At the rear of each of an aircraft's two 12 mm carbon booms, one piece must join boom, upright fin and tailplane. Take the boom's axis as datum, with x=0 at the middle of the tailplane's 104 mm fixed chord: the boom ends at x=-20, the fin, 12 mm thick at its foot, stands on top of it, and the foam tailplane, 16 mm thick and centred on the axis's height, lies inboard. A three-core lead leaves the right boom's open end and turns into the tailplane; a 10 g landing puts 12.5 N down on each joint, a gust 8 N sideways on the fin 100 mm up, and 4,000 are needed a year, half for each side.

Left and right joints would be mirror images, and that means two moulds. Making the bracket alike fore and aft lets one part serve both sides, turned end for end.

It is a trough 100 mm long with 2 mm walls. The boom is glued in its round floor, and the fin's foot between the walls, which rise 16 mm above the axis. The gust's 0.8 N m across a 12 mm foot is 67 N, under 0.1 MPa on the glued faces.

A shelf 58 mm long and 2 mm thick carries the tailplane from below. The landing load, 12 mm out from the wall, bends it at 12.5 × 12 / 39 mm³ = 4 MPa. At its root the groove that cores out the thick corner leaves a neck of 1.3 mm, and there it is 12.5 × 12.5 / 16 mm³ = 10 MPa, still little for a nylon that bears some 100 MPa when moist. Two bosses that reach up to the tailplane's top face take tapping screws, so the screws can't crush the foam; 9 mm washers under their heads reach past the 6.4 mm bosses and hold it down.

Notches at both ends let the lead out whichever way round the bracket sits. Glass-filled nylon gives the stiffness, with 0.6° to 2° of draft; only the shelf's edges and the groove's ends, some 2 mm high, are straight.

CAD program (FreeCAD, mm):

```python
"""Tail bracket. A trough for the boom, whose walls hold the fin, and a shelf for the tailplane; alike fore and aft, so it serves both sides."""

import math
import FreeCAD as App
import Part
from FreeCAD import Vector

SIDES = (1, -1)  # fore and aft
PLASTIC_DRAFT = 1
LEAST_DRAFT = 0.6  # in bores and on seats
GLUE = 0.1  # bond line
BOOM_D = 12
TAIL_T = 16
BRACKET_L = 100
BRACKET_WALL, BRACKET_H = 2, 16
SHELF = (58, 32)  # length, and reach from the boom
TAIL_SCREW_X, TAIL_SCREW_Y = 18, 20  # from the bracket's middle
TAIL_BOSS = 6.4
TAIL_LEAD_X = -35  # from the bracket's middle
TAIL_LEAD_W = 8


def station(y, points):
    """A face across the span: its points give the aircraft's x and z."""
    corners = [Vector(x, y, z) for x, z in points]
    return Part.Face(Part.makePolygon(corners + corners[:1]))


def between(a, b):
    return (a + b) / 2


def narrowing(length, draft):
    return length * math.tan(math.radians(draft))


inner, foot = BOOM_D / 2 + GLUE, -TAIL_T / 2
outer, lean = inner + BRACKET_WALL, narrowing(BRACKET_H, LEAST_DRAFT)
bosses = [(side * TAIL_SCREW_X, TAIL_SCREW_Y) for side in SIDES]

# the trough, 1 mm over at each end until the ends get their draft
x = -BRACKET_L / 2 - 1
left = Part.makePolygon([
    Vector(x, -outer, 0),
    Vector(x, -outer + lean, BRACKET_H),
    Vector(x, -inner - lean, BRACKET_H),
    Vector(x, -inner, 0),
])
bore = Part.Arc(Vector(x, -inner, 0), Vector(x, 0, -inner), Vector(x, inner, 0)).toShape()
right = Part.makePolygon([
    Vector(x, inner, 0),
    Vector(x, inner + lean, BRACKET_H),
    Vector(x, outer - 1.5 * lean, BRACKET_H),
    Vector(x, outer, foot),
    Vector(x, 0, foot),
])
start, end = Vector(x, 0, foot), Vector(x, -outer, 0)
chord = end - start
sagitta = outer - math.sqrt(outer**2 - (chord.Length / 2) ** 2)
middle = between(start, end) + Vector(0, -chord.z, chord.y).normalize() * sagitta
belly = Part.Arc(start, middle, end).toShape()
profile = Part.Face(Part.Wire(left.Edges + [bore] + right.Edges + [belly]))
bracket = profile.extrude(Vector(BRACKET_L + 2, 0, 0))

shelf = Part.makeBox(SHELF[0], SHELF[1] - inner, BRACKET_WALL, Vector(-SHELF[0] / 2, inner, foot))
corners = [
    e for e in shelf.Edges
    if e.CenterOfMass.y > SHELF[1] - 0.01 and abs(e.Length - BRACKET_WALL) < 0.01
]
bracket = bracket.fuse(shelf.makeFillet(4, corners)).removeSplitter()

boss_h = TAIL_T - BRACKET_WALL
bracket = bracket.multiFuse([
    Part.makeCone(TAIL_BOSS / 2, TAIL_BOSS / 2 - narrowing(boss_h, LEAST_DRAFT), boss_h,
                  Vector(x, y, foot + BRACKET_WALL))
    for x, y in bosses
]).removeSplitter()

for x, y in bosses:  # pilots for 2.9 tapping screws
    bracket = bracket.cut(Part.makeCone(2.45 / 2 - narrowing(TAIL_T, LEAST_DRAFT), 2.45 / 2, TAIL_T,
                                        Vector(x, y, foot)))

# cores out the corner between trough and shelf, from below
x = -BRACKET_L / 2 + 2
core = Part.Face(Part.makePolygon([
    Vector(x, inner - 2.6, foot),
    Vector(x, inner + 1, foot),
    Vector(x, inner + 0.7, foot + 2.3),
    Vector(x, inner - 0.5, foot + 2.3),
    Vector(x, inner - 2.6, foot),
]))
bracket = bracket.cut(core.extrude(Vector(BRACKET_L - 4, 0, 0)))

# draft on the ends: BRACKET_L long at the foot
low, high = foot - 1, BRACKET_H + 1
half_low = BRACKET_L / 2 - narrowing(low - foot, PLASTIC_DRAFT)
half_high = BRACKET_L / 2 - narrowing(high - foot, PLASTIC_DRAFT)
ends = station(-SHELF[1] - 1, [(-half_low, low), (half_low, low), (half_high, high), (-half_high, high)])
bracket = bracket.common(ends.extrude(Vector(0, 2 * SHELF[1] + 2, 0)))

# notches for the elevator servo's lead
notch_h = BRACKET_H + 4
top = BRACKET_H / 2 - 1 + notch_h / 2
half_top = (TAIL_LEAD_W + 1) / 2
half_bottom = half_top - narrowing(notch_h, 2 * PLASTIC_DRAFT)
for side in SIDES:
    x = side * TAIL_LEAD_X
    notch = station(2, [
        (x - half_bottom, top - notch_h),
        (x + half_bottom, top - notch_h),
        (x + half_top, top),
        (x - half_top, top),
    ])
    bracket = bracket.cut(notch.extrude(Vector(0, outer, 0)))

result = bracket.removeSplitter()
Part.show(result)
```
